Wearers of a walking exoskeleton differ in trunk length. On each side a bent plate rises from the hip, and this part carries the chest straps on it at the right height.

- The bent plate is 5 mm thick and 40 mm wide at its top. Six M5 × 10 countersunk screws come through it, in three rows 20 mm apart and two columns 25 mm apart.
- Straps are 50 mm wide and 1.5 mm thick: two to the front, at different heights, and one to the back.
- The height should be adjustable by at least 50 mm.
- One strap may have to take the whole 213 N of the hip's reaction.
- The wearer's ribs are on the inner side, so no screw may come through.
- The same part should serve left and right; 100 a year.

The M5 × 10 screws enter this part by 5 mm, so at 6 mm thick it hides their tips from the ribs. It is milled from 6061 and anodised.

The plate is 60 mm wide and 131 mm long. Twelve M5 threads in six rows of 20 mm let the six screws sit in four positions, which gives 60 mm of height adjustment.

Four slots of 6 × 57 mm take the 50 mm straps, two at each edge. Having them on both edges makes the part the same for left and right. They begin 20 mm from the middle line, just outside the 40 mm plate behind.

The bar outside each slot is 4 mm wide. As a beam held at both ends, 213 N over 57 mm gives 213 × 57 / 12 = 1,012 N mm, or 63 MPa, well under what 6061-T6 bears. A shallow groove, 14 × 2 mm, runs down the back.

The part in build123d (millimetres):

```python
"""Chest extension. y up from the chest plate's top; z = 0 lies on that plate."""

from contextlib import contextmanager
from build123d import *

TAB_W = 60
EXTENSION, EXTENSION_T, EXTENSION_ROW, EXTENSION_HOLES = (-83, 48), 6, 12.5, (-68, -48, -28, -8, 12, 32)
CHEST_SLOT, CHEST_SLOT_X, CHEST_SLOTS, CHEST_GROOVE = (6, 57), 23, (-50, 15), (14, 2)
CUT = Mode.SUBTRACT


def above(z, points):
    """Places on a face that looks up."""
    return [Pos(x, y, z) for x, y in points]


@contextmanager
def prism(start, end, mode=Mode.ADD, plane=Plane.XY):
    """A sketch, extruded between two heights."""
    with BuildSketch(plane.offset(start)) as sketch:
        yield sketch
    extrude(sketch.sketch, amount=end - start, dir=plane.z_dir, mode=mode)


def panel(x0, x1, y0, y1, radius=0, mode=Mode.ADD):
    with Locations(((x0 + x1) / 2, (y0 + y1) / 2)):
        size = abs(x1 - x0), abs(y1 - y0)
        if radius == "round":
            SlotOverall(max(size), min(size), rotation=90 * (size[1] > size[0]), mode=mode)
        elif radius:
            RectangleRounded(*size, radius, mode=mode)
        else:
            Rectangle(*size, mode=mode)


def turned(profile):
    """A solid of revolution about z from (radius, z) corners."""
    return Solid.revolve(Face(Wire.make_polygon([(r, 0, z) for r, z in profile])), 360, Axis.Z)


def holes(places, *wall):
    with Locations(*places):
        add(turned([(0, wall[0][1]), *wall, (0, wall[-1][1])]), mode=CUT)


def drill(places, d, depth, lead=0.0):
    holes(places, *([(d / 2 + lead, 0), (d / 2, -lead)] if lead else [(d / 2, 0)]), (d / 2, -depth))


with BuildPart() as plate:
    with prism(0, EXTENSION_T):
        panel(-TAB_W / 2, TAB_W / 2, *EXTENSION, 5)
        with Locations(*[(s * CHEST_SLOT_X, y) for s in (-1, 1) for y in CHEST_SLOTS]):
            SlotOverall(CHEST_SLOT[1], CHEST_SLOT[0], rotation=90, mode=CUT)
    with prism(0, CHEST_GROOVE[1], CUT):
        panel(-CHEST_GROOVE[0] / 2, CHEST_GROOVE[0] / 2, EXTENSION[0] + 4, EXTENSION[1] - 4, "round")
    drill(above(EXTENSION_T, [(s * EXTENSION_ROW, y) for s in (-1, 1) for y in EXTENSION_HOLES]), 5, EXTENSION_T)

result = plate.part
```
